A toy puppy carries a raised tail that a child will pull and may fall on, so it must give way without hurting and still hold 90 N along its root. It leaves the rump through a 5.1 mm square hole in a wall 2.7 mm thick, whose axis rises 54° toward the rear; the wall is split through the middle of the hole, and its two halves close on the tail from left and right. The toy is used indoors, and 100,000 tails are needed a year.

Since the tail must bend under a falling child, I mould it in soft TPU, in one piece and solid. The mould parts on the tail's middle plane, so the whole upward curl draws without slides.

The wall closes from both sides, so the root can be a plain groove: a neck 5 mm square with the tail's body outside and a flange inside. The square keeps the tail from turning. At 90 N the neck sees 90/25 = 3.6 MPa.

The flange is 9.4 mm square with rounded corners, and stands 2.15 mm past the hole on each side. It is 2.4 mm thick, so the shear round the neck is 90/(20 · 2.4) = 1.9 MPa. A soft flange could still fold and slip through, so the pull has to be tested.

Outside, the tail thins from about 8 mm at the root to 5 at the round tip.

The part in CadQuery (millimetres):

```python
"""Tail, drawn in side view: X rearward, Y up, Z across. The middle of the hole, at the rump's skin, is TAIL_ROOT."""

import math
import cadquery as cq

GAP = 0.1  # between mouldings that lie against each other
TAIL_ROOT, TAIL_RISE = (61.6, 70.4), 54  # where the tail leaves the rump, and how steeply
TAIL_SPINE, TAIL_CURL = ((66.5, 73.2), (73, 73), (79, 72.8), (83.3, 76), (85.3, 82.2)), 80  # its middle line as (x, y), and the heading at the tip
TAIL_BASE_R, TAIL_TIP_R, TAIL_WAIST = 4.1, 2.6, 0.4
TAIL_NECK, TAIL_FLANGE, TAIL_FLANGE_T, TAIL_SEAT = 5, 9.4, 2.4, 2.7  # for a pull of 90 N


def loop(plane, points):
    """A smooth closed curve through the points."""
    return cq.Workplane(plane).spline(points, periodic=True, parameters=list(range(len(points) + 1)), makeWire=True).val()


TAIL_PLANE = cq.Plane(
    origin=(*TAIL_ROOT, 0),
    xDir=(0, 0, 1),
    normal=(math.cos(math.radians(TAIL_RISE)), math.sin(math.radians(TAIL_RISE)), 0),
)


def polar(r, degrees):
    return r * math.cos(math.radians(degrees)), r * math.sin(math.radians(degrees))


root = cq.Workplane(TAIL_PLANE).workplane(offset=GAP).plane
spine = cq.Edge.makeSpline(
    [root.origin, *(cq.Vector(*at) for at in TAIL_SPINE)],
    tangents=[root.zDir, cq.Vector(*polar(1, TAIL_CURL))],
)

sections = []
for k in range(25):
    share = math.sin(math.pi * k / 49)
    girth = TAIL_BASE_R + (TAIL_TIP_R - TAIL_BASE_R) * share ** 2 - TAIL_WAIST * math.sin(math.pi * min(1.6 * share, 1)) ** 2
    into_tip = max(1 - (1 - share) * spine.Length() / TAIL_TIP_R, 0)
    across = cq.Plane(origin=spine.positionAt(share), xDir=(0, 0, 1), normal=spine.tangentAt(share))
    sections.append(loop(across, [polar(girth * math.sqrt(1 - into_tip ** 2), turn) for turn in range(15, 375, 30)]))

neck = cq.Workplane(root).rect(TAIL_NECK, TAIL_NECK).extrude(-TAIL_SEAT - GAP)
flange = (
    cq.Workplane(TAIL_PLANE)
    .workplane(offset=-TAIL_SEAT)
    .placeSketch(cq.Sketch().rect(TAIL_FLANGE, TAIL_FLANGE).vertices().fillet(3))
    .extrude(-TAIL_FLANGE_T)
)
tail = cq.Workplane(obj=cq.Solid.makeLoft(sections)).union(neck).union(flange)

result = tail
```
